A chain conveyor carries empty pallets on two long chains. This side plate holds one chain's tail sprocket. All places are from the sprocket's axis when new.

- The sprocket turns on an axle that is drawn against the plate's inner face by one M12 screw from outside. The chain runs 20 mm inside that face.
- The chain has 566 links of 12.7 mm and pulls with about 2 kN. Its tension must be adjustable for wear.
- The next side plate, 150 mm deep and 8 mm thick, ends 1,725 mm toward the head.
- Legs 80 mm wide stand at that joint and at 501 mm. They end 65 mm below the axis.
- A tube along the inner face carries the chain, its top 46 mm above the axis. It is 60 mm deep and ends 70 mm short of the axis, toward the head.
- Pallets pass 58 mm above the axis.
- 600 a year.

The plate is a long, straight beam that also has to let one axle slide. I cut it from 8 mm S235 by laser, with no folds, so legs, track and the next plate can all be welded to flat faces.

It is 150 mm deep, like its neighbour. The top lies 50 mm above the axis, 8 mm under the passing pallets. The bottom lies 100 mm below it and overlaps the legs by 35 mm for their welds. The length is 1,820 mm, from the joint to 95 mm beyond the axis.

The axle sits in a slot 53.5 x 13.5 mm, which lets the M12 screw move 20 mm each way. Toward the head only about 15 mm of that can be used, as the sprocket's teeth reach some 53 mm from its axis and would meet the tube's end after 17 mm. Those 15 mm still give 30 mm of slack for joining a new chain. Moving it outward by 20 mm takes up 40 mm of chain, or 0.56% of its 7.2 m. After that two links come out, which needs 12.7 mm of travel back.

The free end's upper corner has a 20 mm radius.

The model, in FreeCAD:

```python
"""Tail plate."""

import FreeCAD as App
import Part
from FreeCAD import Vector

CLEAR = {3: 3.4, 4: 4.5, 5: 5.5, 6: 6.6, 8: 9, 10: 11, 12: 13.5, 16: 17.5, 20: 22, 24: 25}
CHAIN_PITCH = 12.7
CHAIN_SLACK = 0.15


def chain_centres(links, teeth):
    return (links - teeth) / 2 * CHAIN_PITCH - CHAIN_SLACK


CROSS_END = 2530
CROSS_LEGS = (-1030, -670, 710)
CROSS_TOP = 515
CROSS_SIDE = (150, 8)
TRACK_TOP = 511
CROSS_TEETH = 25
CROSS_SPROCKET_R = 46
CROSS_LINKS = 566
HEAD_X = -1000
TAIL_SLIDE = 20  # each tail sprocket slides both ways in a slot, which tensions its chain


def upright_edge(shape, x, y):
    """The edge along z at (x, y)."""
    return [e for e in shape.Edges if all(abs(v.X - x) < 1e-4 and abs(v.Y - y) < 1e-4 for v in e.Vertexes)]


HEAD_Z = TRACK_TOP - CROSS_SPROCKET_R
TAIL_X = HEAD_X + chain_centres(CROSS_LINKS, CROSS_TEETH)
SIDE_HIGH, SIDE_LOW = CROSS_TOP - HEAD_Z, CROSS_TOP - CROSS_SIDE[0] - HEAD_Z


def make_tail_plate():
    """A side plate, drawn from the tail sprocket."""
    start, end = CROSS_LEGS[2] - TAIL_X, CROSS_END - TAIL_X
    thick = CROSS_SIDE[1]
    plate = Part.makeBox(end - start, SIDE_HIGH - SIDE_LOW, thick, Vector(start, SIDE_LOW, 0))
    plate = plate.makeFillet(5, upright_edge(plate, end, SIDE_LOW))
    plate = plate.makeFillet(20, upright_edge(plate, end, SIDE_HIGH))

    length, width = CLEAR[12] + 2 * TAIL_SLIDE, CLEAR[12]
    window = Part.makeBox(length, width, thick, Vector(-length / 2, -width / 2, 0))
    corners = [e for e in window.Edges if abs(e.BoundBox.ZLength - thick) < 1e-3]
    window = window.makeFillet(6, corners)
    return plate.cut(window)


result = make_tail_plate()
Part.show(result)
```
